- Two idlers in a straight row carry the drive from a motor's pinion to a wheel in a robot's wrist.
- Pinion and wheel axes are 340 mm apart. Pitch diameters are 70 and 130 mm; module 2.5, 20° pressure angle, teeth 28 mm wide.
- Each idler turns on one double-row ball bearing, 25 × 52 × 20.6. From the inner face of the teeth, the bearing lies from 4.9 to 25.5 mm.
- The pin that carries the bearing comes from the outer side and is 31 mm thick there.
- The bearing goes in from the inner side and must not creep out.
- The motor's peak of 45 N m puts 1.29 kN on each mesh. Both tooth flanks work, in both directions.
- Grease lubrication.
- 600 a year.

The distance to bridge gives the size: 340 - 35 - 65 = 240 mm for two idlers, so each has a 120 mm pitch circle and 48 teeth. Making both alike means one part number.

An idler's teeth are loaded on both flanks in every turn, so I take case-hardened 16MnCr5. The blank is turned from bar and hobbed, and the bearing seat is ground after hardening.

The two mesh forces add up on the bearing, 2 × 1.29 = 2.6 kN. The seat is 51.98 mm, a 0.02 mm press, because the load travels round the outer ring. At the outer end the bore narrows to 46 mm. That shoulder stops the bearing and still clears the 31 mm pin by 7.5 mm. On the inner side a groove 2.15 mm wide and 55 mm across takes a circlip. The body stays solid between seat and teeth.

The model, in FreeCAD:

```python
"""Idler."""

import math
import FreeCAD as App
import Part
from FreeCAD import Vector

TIGHT = 0.02
LEAD = 0.5
BACKLASH = 0.12  # taken off each tooth
Z_AXIS = Vector(0, 0, 1)


def polar(r, angle, z):
    return Vector(r * math.cos(math.radians(angle)), r * math.sin(math.radians(angle)), z)


def spun(points):
    """A solid of revolution about z from (radius, z) corners."""
    corners = [Vector(r, 0, z) for r, z in points]
    section = Part.Face(Part.makePolygon(corners + corners[:1]))
    return section.revolve(Vector(0, 0, 0), Z_AXIS, 360)


def tip_d(module, teeth):
    return module * (teeth + 2)


def tooth_gaps(module, teeth, start, end):
    """The gaps of a 20 degree involute gear; a tooth stands on the x axis."""
    pitch = module * teeth / 2
    base = pitch * math.cos(math.radians(20))
    root = pitch - 1.25 * module
    tip = tip_d(module, teeth) / 2 + 0.3
    z = start - 0.5

    def involute(r):
        a = math.acos(min(base / r, 1))
        return math.tan(a) - a

    def half(r):
        return math.degrees((math.pi * module / 2 + BACKLASH) / (2 * pitch) - involute(pitch) + involute(r))

    foot = max(base, root)
    radii = [foot + (tip - foot) * k / 4 for k in range(5)]
    flanks = []
    for side in (1, -1):
        curve = Part.BSplineCurve()
        curve.interpolate([polar(r, side * half(r), z) for r in radii])
        flanks.append(curve.toShape())
    top = Part.makeLine(polar(tip, half(tip), z), polar(tip, -half(tip), z))
    down = [foot, root] if foot > root else [root]
    floor = Part.makePolygon([polar(r, half(r), z) for r in down] + [polar(r, -half(r), z) for r in down[::-1]])

    section = Part.Face(Part.Wire([flanks[0], top, flanks[1]] + floor.Edges))
    gap = section.extrude(Vector(0, 0, end - start + 1))
    return [gap.rotated(Vector(0, 0, 0), Z_AXIS, (k + 0.5) * 360 / teeth) for k in range(teeth)]


IDLER = (2.5, 48, 0, 28)  # module, teeth, and the two heights of the blank they run between
IDLER_BEARING = (25, 52, 20.6)
BEARING_Z = 4.9
BORE_CLIP = (55, -4.2, 2)
IDLER_GROOVE = (BORE_CLIP[0], BEARING_Z - 2.15, BEARING_Z)

module, teeth, start, end = IDLER
outside = tip_d(module, teeth) / 2
seat = (IDLER_BEARING[1] - TIGHT) / 2
shoulder = BEARING_Z + IDLER_BEARING[2]
bore = 46 / 2
groove_d, groove_start, groove_end = IDLER_GROOVE

blank = spun([
    # outside
    (outside - LEAD, start),
    (outside, start + LEAD),
    (outside, end - LEAD),
    (outside - LEAD, end),
    # bore, from the top down
    (bore + LEAD, end),
    (bore, end - LEAD),
    (bore, shoulder + LEAD),
    (bore + LEAD, shoulder),
    (seat, shoulder),
    # clip groove
    (seat, groove_end),
    (groove_d / 2, groove_end),
    (groove_d / 2, groove_start),
    (seat, groove_start),
    (seat, start + LEAD),
    (seat + LEAD, start),
])
# the seam of the blank lies in a tooth gap, so every tooth tip is one face
blank = blank.rotated(Vector(0, 0, 0), Z_AXIS, 180 / teeth)

result = blank.cut(tooth_gaps(*IDLER))
Part.show(result)
```
